- Turns a hand-operated fence along the side of a die cart, through 115°.
- All positions run along the axis from the rear face of the rear lug.
- Two lugs carry it, at 0 to 20 and 1,860 to 1,880, with 30.6 mm holes. They are already welded to the deck when it goes in.
- A 12 mm hand lever sits behind the rear lug, at -15 to -3, and is fixed for good.
- Two arms, at 830 to 845 and 1,844 to 1,859, hold the fence bar. Bar and arms weigh about 11 kg and are put between the lugs first.
- A retaining collar sits at 1,881 to 1,901.
- Hand force: 200 N at 175 radius, so 35 Nm.
- The fence passes 7 mm under the die, so sag and twist must stay small.
- Indoors; 20 a year.

With the lugs fixed and the arms waiting between them, the only way in is endwise, from the rear. So the shaft must be one plain diameter, and only the lever can be welded on beforehand. Arms and collar are fixed afterwards by 6 mm spring pins, through cross holes at 837.5, 1,851.5 and 1,891.

Bright S355 bar of 30 mm fits the lugs as it comes, without turning. It is sawn to 1,917, which covers everything from the lever to just past the collar.

The long span decides whether 30 is enough. Between the lugs the shaft sags about 1 mm under its own weight and 0.9 mm more from the arm near the middle, which only lowers the fence away from the die. A 35 Nm pull twists it 0.27° between lever and first arm. Each pin then carries at most 35 / 0.03 = 1.2 kN per shear face.

The shaft is painted with its lever, and the running surfaces are masked.

The model, in build123d:

```python
"""Flap shaft, along x. The rear face of the rear lug, from which the brief measures, is at x = -1000."""

from functools import cache
from build123d import *

FLAP_D = 30
FLAP_SHAFT_X = (-1015, 902)
FLAP_ARM_X = (-170, 844)
FLAP_ARM_T = 15
FLAP_COLLAR_X = 881
FLAP_PIN_X = [x + FLAP_ARM_T / 2 for x in FLAP_ARM_X] + [FLAP_COLLAR_X + 10]
CENTRE = [(0, 0)]
CUT = Mode.SUBTRACT


def boss(d, start, end, spots=CENTRE, plane=Plane.XY, mode=Mode.ADD):
    """Cylinders at spots of a plane, from start to end along its normal."""
    with Locations(*[plane.location * Pos(u, v, (start + end) / 2) for u, v in spots]):
        Cylinder(d / 2, abs(end - start), mode=mode)


def holes(d, start, end, spots=CENTRE, plane=Plane.XY):
    boss(d, start, end, spots, plane, CUT)


@cache
def make_flap_shaft():
    with BuildPart() as shaft:
        boss(FLAP_D, *FLAP_SHAFT_X, plane=Plane.YZ)
        holes(6, -FLAP_D, FLAP_D, [(x, 0) for x in FLAP_PIN_X])
    return shaft.part


result = make_flap_shaft()
```
